When a winch's belt goes slack it can stray into the gears beside it. A guard in the housing has to prevent that, and must never touch the belt in normal running.

Datum: spool axis, x toward the belt's exit, heights from the housing's middle plane.

- Housing faces at ±8.3. The upper plate takes three M3 bolts, evenly spaced at 4.7 mm round (68.8, 22.3), the first toward +x. Its holes are 3.4 mm wide, and the heads bear on seats 3.6 mm above its inner face.
- Belt: heights −7 to −1. It runs straight from the coil, whose radius is 47 to 64 mm, to a roller of 13.5 mm diameter at (109.5, 7.2), which it passes on the side toward the x axis.
- Spool teeth: R64.5, above −0.5, with 0.3 mm of float.
- Drive gear: at (86, 0), tip radius 10.5, above −0.5.
- Housing wall: inner face through (67, 32), (80, 23) and (91, 18.5).
- Load: only the slap of a slack belt.
- 12,000 a year, for users who open the housing themselves.

The belt's line moves as the coil shrinks, so the guard must leave a corridor, not a slot. It is a plate under the housing's upper face with two fences hanging from it. One fence stands inside the line of the empty drum, between belt and gears. The other stands outside the line of the full coil.

The plate is 3.4 mm thick and fills the gap between spool teeth, drive gear and wall. It passes the spool's tips at about 1.1 mm and the drive gear's at about 0.65 mm. The fences are 1.6 mm thick and reach down to −8.1, 0.2 mm from the lower face, so the belt cannot slip under them.

Three M3 bolts fix it round (68.8, 22.3), where there is depth for a boss with nut pockets. They come out with a hex key. They are 12 mm long and end at −0.1, 0.9 mm above the belt; the next longer size would reach it.

The bolts alone do not place the guard well enough. The 3.4 mm holes in guard and housing leave 0.4 mm of play at a radius of only 4.7 mm, so with nothing else to hold it the guard could turn by up to 5° as it is fitted. That would bring its edge 0.7 mm nearer the drive gear, where the gap is 0.65 mm, and its outer fence 1.5 mm nearer the belt from a full coil, where the gap is about 1 mm.

A peg on the plate therefore enters the housing. Both halves of the housing come from one mould, so the upper plate has a second socket for a gear's shaft, which stays empty. It is at (71.98, 12.45), 5.97 mm wide and 3.9 mm deep. The peg is 5.8 mm wide and 2.5 mm high, has 0.09 mm of play all round, and stands 15 mm from the farthest bolt. The guard can now turn by (0.4 + 0.09) / 15, which is under 2°. Its edge comes at most 0.35 mm nearer the gear and its outer fence at most 0.5 mm nearer the belt, so neither touches, and nobody has to hold the guard in line while the bolts are tightened.

PC takes a belt's slap without cracking. The part is moulded with its flat face at the parting line. The peg draws one way, and all other features the other. The peg is hollow, so that it doesn't sink.

CAD program (OpenSCAD, mm):

```openscad
// Belt guard. Roofs the belt beside the gears, and leads it between two fences.

$fn = 96;

DRAFT = 1.0;
FINE_DRAFT = 0.6;
BOLT_HOLE = 3.4;
NUT_H = 2.4;
NUT_TRAP_AF = 5.8;
ARM_HALF_H = 10.9;
ARM_PLATE = 2.6;
END_PLAY = 0.2;
GUARD = [[59.5, 30], [62.5, 31.8], [91, 16.9], [91, 13.7], [79.5, 9.5], [71, 9], [64.5, 13.5]];
GUARD_FENCES = [[[71.5, 14.2], [79.5, 10.5]], [[87, 17.8], [89.5, 16.4]]];
GUARD_BOLTS_AT = [68.8, 22.3];
GUARD_BOLT_R = 4.7;
GUARD_T = 3.4;
FENCE_T = 1.6;
GUARD_PEG = [71.98, 12.45];  // the shaft socket that stays empty in the housing's upper plate
GUARD_PEG_D = 5.8;  // the socket is 5.97 wide
GUARD_PEG_L = 2.5;

ARM_ROOM = ARM_HALF_H - ARM_PLATE;
GEAR_TOP = ARM_ROOM - END_PLAY;
under = ARM_ROOM - GUARD_T;
eps = 0.01;

// How far a drafted wall moves in over its height.
function lean(height, draft = DRAFT) = abs(height) * tan(draft);

// A convex outline as a drafted solid that narrows from z0 to z1.
// It starts early by sink, to overlap what it stands on or opens.
module prism(z0, z1, draft = DRAFT, sink = eps) {
    h = abs(z1 - z0);
    translate([0, 0, z0])
        mirror([0, 0, z1 < z0 ? 1 : 0])
            hull() {
                translate([0, 0, -sink])
                    linear_extrude(sink + eps)
                        children();
                translate([0, 0, h - eps])
                    linear_extrude(eps)
                        offset(delta = -lean(h, draft))
                            children();
            }
}

module hexagon(across_flats) {
    circle(d = across_flats / cos(30), $fn = 6);
}

module outline(corners, radius) {
    offset(r = radius)
        offset(delta = -radius)
            polygon(corners);
}

module bar(start, end, width) {
    hull()
        for (p = [start, end])
            translate(p)
                circle(d = width);
}

module at_guard_bolts() {
    translate(GUARD_BOLTS_AT)
        for (k = [0:2])
            rotate(120 * k)
                translate([GUARD_BOLT_R, 0])
                    rotate(30)
                        children();
}

module nut_trap(mouth, floor) {
    prism(mouth, floor + 2 * eps, FINE_DRAFT)
        hexagon(NUT_TRAP_AF + 2 * lean(mouth - floor, FINE_DRAFT));
}

module nut_boss() {
    difference() {
        translate(GUARD_BOLTS_AT)
            prism(under, under - NUT_H)
                circle(d = 2 * GUARD_BOLT_R + 0.6);
        at_guard_bolts()
            nut_trap(under - NUT_H, under);
    }
}

// a hollow peg keeps the guard from turning on its bolts' play
module peg() {
    translate(GUARD_PEG)
        difference() {
            prism(ARM_ROOM, ARM_ROOM + GUARD_PEG_L, FINE_DRAFT)
                circle(d = GUARD_PEG_D);
            prism(ARM_ROOM + GUARD_PEG_L, ARM_ROOM - 2 * eps)
                circle(d = GUARD_PEG_D - 2.8);
        }
}

module guard() {
    difference() {
        union() {
            prism(ARM_ROOM, under, FINE_DRAFT, sink = 0)
                outline(GUARD, 0.8);
            for (fence = GUARD_FENCES)
                prism(under, -GEAR_TOP, FINE_DRAFT)
                    bar(fence[0], fence[1], FENCE_T);
            nut_boss();
            peg();
        }
        at_guard_bolts()
            translate([0, 0, under - eps])
                cylinder(d = BOLT_HOLE, h = GUARD_T + 2 * eps);
    }
}

guard();
```
